On a robot's turning column, a spring cylinder swings between two side walls; this part is the outer, removable one and carries one of its two trunnions. The datum is the first of two 12 mm dowels in the column's ledge. The second is 330 mm behind it, and five M16 threads lie in the same row at −55, 55, 165, 275 and 385 mm. The trunnion's axis is 520 mm behind and 308 mm above the datum. Its spherical bearing, 75 mm outside, is centred 19.5 mm outward of the ledge's face, under a 176 mm cap with four M8 on a 146 mm circle. The trunnion pulls with up to 10.8 kN, forward and upward. An arm hub of 204 mm radius turns in the same plane about a point 275 mm ahead and 340 mm up. Cable brackets need M8 threads on the outside. Yearly need: 300.

All the screws are in one low row and the load sits far behind and above, so I need a deep, stiff bracket with a free outline. Sand-cast ductile iron gives that without a die.

The wall is 50 mm deep at the milled joint and 53 mm above it, cored from the inside to an 11 mm skin with a rim all round. A plain rectangle would have its upper front corner 178 mm from the hub's centre and be struck; the outline therefore stays low in front and rises only toward the trunnion.

The pull acts about 0.42 m from the screw group: 4.6 kN m. Five M16 at 130 kN each hold 0.15 × 130 × 0.66 = 12.9 kN m by friction, so the dowels only locate. The screw heads sink into 18 mm counterbores.

Joint face, 75 mm bore and cap face are milled. The bracket threads go through the skin, and a small boss takes an M8 lifting eye.

The part in FreeCAD (millimetres):

```python
"""Cheek. The origin is on the column's turning axis, at the underside of the robot's base; x points to the rear, y inward and z up.
The brief's datum, the first dowel in the ledge's face, is at (-145, -250, 380)."""

import math
import FreeCAD as App
import Part
from FreeCAD import Vector

UP = Vector(0, 0, 1)
REAR = Vector(1, 0, 0)
FRONT = Vector(-1, 0, 0)
FAR = Vector(0, 1, 0)
NEAR = Vector(0, -1, 0)
PITCH = {3: 0.5, 4: 0.7, 5: 0.8, 6: 1, 8: 1.25, 10: 1.5, 12: 1.75, 16: 2, 20: 2.5, 24: 3}  # ISO 261 coarse
CLEAR = {3: 3.4, 4: 4.5, 5: 5.5, 6: 6.6, 8: 9, 10: 11, 12: 13.5, 16: 17.5, 20: 22}  # ISO 273 medium
STOCK = 3
DRAFT = 1.5
LEAD_IN = 1


def frame(at, way=UP, x=REAR):
    return App.Placement(Vector(*at), App.Rotation(x, way.cross(x), way, "ZXY"))


def polar(radius, angle):
    return radius * math.cos(math.radians(angle)), radius * math.sin(math.radians(angle))


def circle(at, way, d, count, start=0):
    """Points on a bolt circle."""
    return [frame(at, way).multVec(Vector(*polar(d / 2, start + 360 * k / count))) for k in range(count)]


PIVOT = (50, 75, 35)
DOWEL_D, DOWEL_L, TOOLING_D = 12, 30, 6
TRUNNION_X, TRUNNION_Z, BALANCER_Y, TRUNNION_SPAN, CHEEK_T = 375, 688, -115, 135, 50
CHEEK_Y = BALANCER_Y - TRUNNION_SPAN
CHEEK_FACE_Y = CHEEK_Y - CHEEK_T
CAP_Y = CHEEK_FACE_Y - 1
LEDGE_X = (-250, 322)
LEDGE_Z = (332, 402)
CHEEK = [(-256, 338, 12), (328, 338, 12), (347, 470, 80), (476, 655, 100), (476, 789, 100), (130, 789, 125), (100, 538, 115), (-232, 520, 125)]
CHEEK_POCKET = [(-222, 412, 10), (322, 412, 10), (333, 478, 60), (412, 592, 12), (290, 610, 60), (280, 773, 12), (145, 773, 108), (114, 524, 125), (-205, 505, 70)]
CHEEK_SCREWS, CHEEK_DOWELS, CHEEK_SCREW_Z, CHEEK_SINK = (-200, -90, 20, 130, 240), (-145, 185), 380, 18  # the dowels only set the cheek on, and the screws hold it by friction
CHEEK_KNOB = (265, CHEEK_FACE_Y - 14, 657)
CAP_D = 176
CAP_CIRCLE = 146
BRACKET_SCREW = 8
BRACKETS = {"Cheek bracket": [(x, y) for x in (-105, -84) for y in (28, 78)],
            "Tail bracket": [(112, 28), (156, 28)]}
CHEEK_BRACKET = frame((15, CHEEK_FACE_Y, 428), NEAR, REAR)
TAIL_BRACKET = frame((420, CHEEK_FACE_Y, 468), NEAR, FRONT)


def bends(corners):
    """The points of each corner, counterclockwise: one if it is sharp, three if it has a radius."""
    if sum(a[0] * b[1] - a[1] * b[0] for a, b in zip(corners, corners[1:] + corners[:1])) < 0:
        corners = corners[::-1]
    out = []
    for k, c in enumerate(corners):
        here = Vector(c[0], c[1], 0)
        if len(c) == 2:
            out.append([here])
            continue
        back, on = [(Vector(other[0], other[1], 0) - here).normalize() for other in (corners[k - 1], corners[(k + 1) % len(corners)])]
        half = back.getAngle(on) / 2
        reach = c[2] / math.tan(half)
        out.append([here + back * reach, here + (back + on).normalize() * (c[2] / math.sin(half) - c[2]), here + on * reach])
    return out


def outline(points):
    """The face inside a row of bends."""
    edges = []
    for k, bend in enumerate(points):
        edges.append(Part.LineSegment(points[k - 1][-1], bend[0]).toShape())
        if len(bend) > 1:
            edges.append(Part.Arc(*bend).toShape())
    return Part.Face(Part.Wire(edges))


def turned(profile, at, way):
    face = outline(bends(profile)).rotated(Vector(0, 0, 0), REAR, 90)
    return face.revolve(Vector(0, 0, 0), UP, 360).transformed(frame(at, way).toMatrix())


def boss(at, way, d, height, stock=STOCK):
    """A drafted round boss that ends at "at", with its machining stock."""
    return turned([(0, -height), (d / 2 + 0.05 * height, -height), (d / 2, stock, 2), (0, stock)], at, way)


def slab(corners, height, radius):
    """The rounded outline drawn up with draft; radius: round its upper face."""
    lower = bends(corners)
    inset = height * math.tan(math.radians(DRAFT))
    inward = [UP.cross(bend[0] - lower[k - 1][-1]).normalize() for k, bend in enumerate(lower)]
    upper = []
    for k, bend in enumerate(lower):
        before, after = inward[k], inward[(k + 1) % len(lower)]
        ways = (before, (before + after).normalize(), after)
        upper.append([p + way * inset + UP * height for p, way in zip(bend, ways)])

    faces = [outline(lower), outline(upper)]
    for k, bend in enumerate(lower):
        start = lower[k - 1][-1]
        faces.append(Part.Face(Part.makePolygon([start, bend[0], upper[k][0], upper[k - 1][-1], start])))
        arc = Part.Arc(*bend).toShape()
        rise = Part.LineSegment(bend[0], upper[k][0]).toShape()
        faces.append(rise.revolve(arc.Curve.Center, arc.Curve.Axis, math.degrees(arc.LastParameter - arc.FirstParameter)))
    shell = Part.makeShell(faces)
    shell.sewShape()
    faces = shell.Faces
    if shell.Volume < 0:
        for face in faces:
            face.reverse()
    body = Part.makeSolid(Part.makeShell(faces))
    return body.makeFillet(radius, [e for e in body.Edges if e.CenterOfMass.z > height - 0.01])


def side_slab(corners, y0, parting, radius):
    """A slab whose outline is a side view (x, z)."""
    return slab(corners, parting - y0, radius).transformed(frame((0, parting, 0), NEAR).toMatrix())


def flat(at, way, w, h, depth):
    """Faced pad."""
    corners = [(-w / 2, -h / 2, 20), (w / 2, -h / 2, 20), (w / 2, h / 2, 20), (-w / 2, h / 2, 20)]
    return outline(bends(corners)).extrude(UP * depth).transformed(frame(at, way).toMatrix())


def seat(at, way, d, depth):
    """Round pocket with its floor at "at"."""
    return Part.makeCylinder(d / 2, depth, Vector(*at), way)


def fit(at, way, d, depth):
    """A bore with a lead-in, from its mouth at "at"."""
    r = d / 2
    profile = [(0, 0), (r, 0), (r, depth - LEAD_IN), (r + LEAD_IN, depth), (r + LEAD_IN, depth + 0.5), (0, depth + 0.5)]
    return turned(profile, Vector(*at) - way * depth, way)


def holes(points, way, d, depth, kind="drill"):
    """Drilled or tapped holes."""
    drill, deep, step = d, depth, []
    if kind == "tap":
        drill, deep = {8: 6.8, 12: 10.2}.get(d, d - PITCH[d]), depth + 2.5 * PITCH[d]
        step = [(drill / 2, -depth), (d / 2, -depth)]
    tip = drill / 2 * math.tan(math.radians(20))
    profile = [(0, -deep - tip), (drill / 2, -deep), *step, (d / 2, 0.5), (0, 0.5)]
    return [turned(profile, p, way) for p in points]


def bracket_taps(name, place, depth=15):
    return holes([place.multVec(Vector(x, y, 0)) for x, y in BRACKETS[name]], NEAR, BRACKET_SCREW, depth, "tap")


def trunnion_cuts(y, way, depth):
    at = (TRUNNION_X, y, TRUNNION_Z)
    return [seat(at, way, CAP_D + 10, STOCK + 2), fit(at, way, PIVOT[1], depth), *holes(circle(at, way, CAP_CIRCLE, 4), way, 8, 14, "tap")]


def cheek_casting():
    inside = CHEEK_Y + STOCK
    cheek = side_slab(CHEEK, CHEEK_FACE_Y, inside, 9)
    cheek = cheek.cut(side_slab(CHEEK_POCKET, CHEEK_FACE_Y + 11, inside + 1, 6))
    cheek = cheek.fuse(boss((TRUNNION_X, CAP_Y, TRUNNION_Z), NEAR, CAP_D + 2, 5)).removeSplitter()
    cheek = cheek.fuse(boss(CHEEK_KNOB, NEAR, 34, 16, 0)).removeSplitter()
    bore = turned([(0, inside + 1), (33, inside + 1), (34.5, CHEEK_FACE_Y - 6), (0, CHEEK_FACE_Y - 6)], (TRUNNION_X, 0, TRUNNION_Z), FAR)
    return cheek.cut(bore)


# tooling holes
TOOLING = holes([(x, CHEEK_FACE_Y, z) for x, z in ((-180, 435), (200, 435), (170, 730), (280, 560))], NEAR, TOOLING_D, 14)
CHEEK_CUTS = [
    # joint face
    flat((sum(LEDGE_X) / 2, CHEEK_Y, LEDGE_Z[1] - 38), FAR, 680, 88, STOCK + 1),
    # dowels
    *holes([(x, CHEEK_Y, CHEEK_SCREW_Z) for x in CHEEK_DOWELS], FAR, DOWEL_D + 0.5, DOWEL_L / 2 + 1),
    # screws and their counterbores
    *holes([(x, CHEEK_Y, CHEEK_SCREW_Z) for x in CHEEK_SCREWS], FAR, CLEAR[16], CHEEK_T - CHEEK_SINK + 1),
    *[seat((x, CHEEK_FACE_Y + CHEEK_SINK, CHEEK_SCREW_Z), NEAR, 26, CHEEK_SINK + 1) for x in CHEEK_SCREWS],
    *trunnion_cuts(CAP_Y, NEAR, CHEEK_T + 1),
    # trunnion relief
    seat((TRUNNION_X, CHEEK_Y - 1, TRUNNION_Z), FAR, PIVOT[1] + 5, STOCK + 2),
    # bracket screws
    *bracket_taps("Cheek bracket", CHEEK_BRACKET),
    *bracket_taps("Tail bracket", TAIL_BRACKET),
    # lifting thread
    *holes([CHEEK_KNOB], NEAR, 8, 15, "tap"),
]

result = cheek_casting().cut(TOOLING + CHEEK_CUTS).removeSplitter()
Part.show(result)
```
